- Supports a covered strip that hides the ends of the padded rolls in a ring tray.
- Datum: tray floor z = 0; x = 0 on the face of the end liner, pointing towards the rolls.
- Strip: x = 0 to 15 mm. The bare back of its board is at z = 15.5 mm. Cloth 0.5 mm thick is folded under it along both edges, over x = 0 to 5 and x = 10 to 15 mm.
- Rolls begin at x = 10.5 mm. The inner fold of cloth should press on them.
- Side liners: 131 mm apart.
- A thumb presses on the strip with 10 N, over about 10 x 30 mm; it should barely sink.
- Hidden from above, but a low view along the rolls catches a little of it, and all that shows is black. Dry, indoors.
- Two per tray: 60,000 a year.

The strip's underside isn't flat: its folded cloth stands 0.5 mm below the board. On a hard block the strip would rock on that fold. Firm black EVA foam of 100 kg/m³ lets the outer fold bed in, so the bare board comes down on the block at z = 15.5 mm and can be glued there.

The block is 10 mm thick. It ends where the inner fold begins, which leaves that fold free to press on the rolls, and it stays 0.5 mm clear of them.

Under the thumb the stress is 10 / (10 x 30) = 0.033 MPa. With a stiffness of about 1 MPa, the 15.5 mm height sinks by 0.5 mm, or 3%, which is still little.

It is a plain rectangle of 130 x 15.5 mm, die-cut from 10 mm sheet and stood on edge, with 0.5 mm of play at each end.

CAD program (CadQuery, mm):

```python
"""End block. Firm foam that stands on the base and carries an end strip; the strip's outer turn-in beds into it.

Drawn lying flat: X runs along the strip from the block's middle, Y is the height, with the tray floor at Y = -7.75,
and Z is the brief's x, from the face of the end liner towards the rolls."""

import cadquery as cq

WIDTH = 145
HEIGHT = 31
VELVET = 0.5
WALL = 4
BASE = 2
UNDERSIDE = 0.5
SHELL_Z = UNDERSIDE + VELVET
FLOOR_Z = SHELL_Z + BASE
RIM = WALL + 2 * VELVET
BOARD = 1
CARD_PLAY = 1  # the block is shorter than the gap between the side liners, by half of this at each end
COVERED = BOARD + 2 * VELVET
ROOM_W = WIDTH - 2 * RIM - 2 * COVERED
STRIP_DROP = 11
STRIP_Z = HEIGHT - STRIP_DROP - VELVET - BOARD  # the bare back of its board
BLOCK_W = 10  # of the block that carries it
length = ROOM_W - CARD_PLAY
width = STRIP_Z - FLOOR_Z
thickness = BLOCK_W

result = cq.Workplane("XY").rect(length, width).extrude(thickness)
```
